Each side of a crawler's engine guard needs a member that borders the side panel and carries a cross hoop. The guard is symmetrical; 40 members a year.

Datum: where the axis of the upright front leg crosses that of the bottom rail. Both are 35 mm tubes. Measure rearward and up.

- The member joins the front leg at a height of 354.5 mm.
- The cross hoop stands on it 390 mm back, at the same height, and needs straight tube there.
- Its rear end stands on the bottom rail. Another 35 mm leg stands on that rail 690 mm back.
- The petrol filler's mouth is 460 mm back and 430 mm up, just inside the guard. It must stay open to a can from the side, and so must the bay behind it.
- 1 kN from a log at any place; rain and mud.

A waist rail carried straight back would close off the bay behind the engine. I let the member run level only as far as the hoop needs it, then slope down and drop to the bottom rail. The filler stands clear above it.

It is one S235 tube, 35 × 3 mm, with two bends of 60 mm radius in one plane. The same piece therefore fits both sides. Its length is about 850 mm: 1 kN × 0.85 m / 4 = 213 Nm, and 213 Nm / 2,225 mm³ = 96 MPa.

The upper bend ends about 417 mm back, so the hoop at 390 mm stands on straight tube. The foot comes down 635 mm back. That leaves 20 mm between it and the next leg for the welding torch.

Both ends are notched: the lower one for the bottom rail, the front one for the upright leg.

The part in build123d (millimetres):

```python
"""Side frame, in the plane x = 0. The brief's datum lies at y = 1640, z = 665.5; rearward is -y, and up is z."""

import math
from build123d import *

SIDES = (1, -1)  # right, left
DECK_Z = 640
TUBE_D, TUBE_WALL, TUBE_BEND_R, COPE_END = 35, 3, 60, 8
CAGE_X, FOOT_T = 420, 8
RAIL_Z = DECK_Z + FOOT_T + TUBE_D / 2
ARCH_Y, HOOP_Y, FRONT_HOOP_Y, BUMPER_Y, RAIL_JOINT_Y = 950, 1250, 1640, 1768, 1540
SILL_Y = ARCH_Y - TUBE_BEND_R - 18
ARCH_HALF = [(CAGE_X, 1040), (85, 1352)]
HOOP_HALF = [(CAGE_X, 1128), (270, 1278)]
WAIST_Z = 1020
BUMPER_Z = 860
SIDE_FRAME = [(1005, RAIL_Z + COPE_END), (1005, 790), (1195, WAIST_Z), (FRONT_HOOP_Y - COPE_END, WAIST_Z)]


def both(half):
    """A line across the machine from its right half: right end first."""
    return [*half, *[(-p[0], *p[1:]) for p in half[::-1]]]


def bent_tube(points, copes=(), d=TUBE_D, wall=TUBE_WALL, radius=TUBE_BEND_R):
    """A tube bent through points; copes: (point, direction) of the tubes that its ends are notched for."""
    start, ahead = Vector(points[0]), Vector(points[1])
    with BuildPart() as tube:
        with BuildLine() as path:
            FilletPolyline(*points, radius=radius) if len(points) > 2 else Line(*points)
        with BuildSketch(Plane(start, z_dir=ahead - start)):
            Circle(d / 2)
            if wall:
                Circle(d / 2 - wall, mode=Mode.SUBTRACT)
        sweep(path=path.wire())
        for point, way in copes:
            with Locations(Plane(point, z_dir=way)):
                Cylinder(TUBE_D / 2, 2 * d, mode=Mode.SUBTRACT)
    return tube.part


ALONG_Y, ALONG_Z = (0, 1, 0), (0, 0, 1)


def hoop(half, foot):
    return [(x, 0, z) for x, z in both([(CAGE_X, foot + COPE_END), *half])], [((side * CAGE_X, 0, foot), ALONG_Y) for side in SIDES]


def cross_bar(half):
    return [(side * (half - COPE_END), 0, 0) for side in SIDES], [((side * half, 0, 0), ALONG_Z) for side in SIDES]


BRACE_ENDS = [(ARCH_Y, ARCH_HALF[1][1]), (HOOP_Y, HOOP_HALF[1][1])]
BRACE_L = math.dist(*BRACE_ENDS)
TUBES = {
    "Cage base": ([(x, y, RAIL_Z) for x, y in both([(CAGE_X, RAIL_JOINT_Y), (CAGE_X, SILL_Y)])], []),
    "Bumper": ([(0, RAIL_JOINT_Y, RAIL_Z), (0, BUMPER_Y, RAIL_Z), (0, BUMPER_Y, BUMPER_Z), (0, FRONT_HOOP_Y + COPE_END, BUMPER_Z)], [((0, FRONT_HOOP_Y, BUMPER_Z), ALONG_Z)]),
    "Arch": hoop(ARCH_HALF, RAIL_Z),
    "Middle hoop": hoop(HOOP_HALF, WAIST_Z),
    "Front hoop": hoop(HOOP_HALF, RAIL_Z),
    "Side frame": ([(0, *p) for p in SIDE_FRAME], [((0, SIDE_FRAME[0][0], RAIL_Z), ALONG_Y), ((0, FRONT_HOOP_Y, WAIST_Z), ALONG_Z)]),
    "Brace": cross_bar(BRACE_L / 2),
    "Bumper bar": cross_bar(CAGE_X),
}

result = bent_tube(*TUBES['Side frame'])
```
